We want the screwed rod that sets a pressure disc on the stock in a bench shear. Heights are from the cutting edge.

- Carrier above: an M10 x 1.5 through thread, from 143.5 to 167.5 mm. A nylon-tipped screw in it drags on the rod.
- Disc below: 8 mm thick, hole 12.3 mm, to be welded on. The rod must end 1 mm above the disc's underside.
- Travel: the disc's underside must reach from 1 to at least 25 mm, and the rod must not screw out of the top of the carrier.

The stock pushes up with 1.8 kN, at most 8 mm off the axis. The rod is turned by hand through the disc. Shop dust and oil. 2,000 a year.

Bending decides the thread: 1.8 kN at 8 mm is 14.4 N m. In the 8.16 mm root of an M10 thread that gives 270 MPa, plus 34 from the direct push. S355 carries this and can be welded to the disc.

The rod is 163 mm long. The lower 115 mm is a plain 12 mm shank that fits the disc's hole. The upper 48 mm is peeled down and its M10 thread rolled. The step between them is the upper stop: it meets the carrier with the disc at 27.5 mm, so the rod cannot be screwed out.

With the disc at 1 mm, the rod's top stands at 165 mm, which leaves 21.5 mm of thread in the carrier. At the top of the travel the whole 24 mm is engaged.

Both ends have 0.5 mm chamfers, to start the thread and to enter the disc. The rod is blackened together with the disc.

The model, in CadQuery:

```python
"""Hold-down rod. Its lower end, 1 mm above the disc's underside, is z = 0."""

import cadquery as cq

CHAMFER = 0.5
HOLD_D = 10
HOLD_L, HOLD_THREAD_L, HOLD_SHANK_D = 163, 48, 12

result = (
    cq.Workplane("XY")
    .circle(HOLD_SHANK_D / 2)
    .extrude(HOLD_L - HOLD_THREAD_L)
    .faces(">Z")
    .workplane()
    .circle(HOLD_D / 2)
    .extrude(HOLD_THREAD_L)
    .faces("<Z or >Z")
    .edges()
    .chamfer(CHAMFER)
)
```
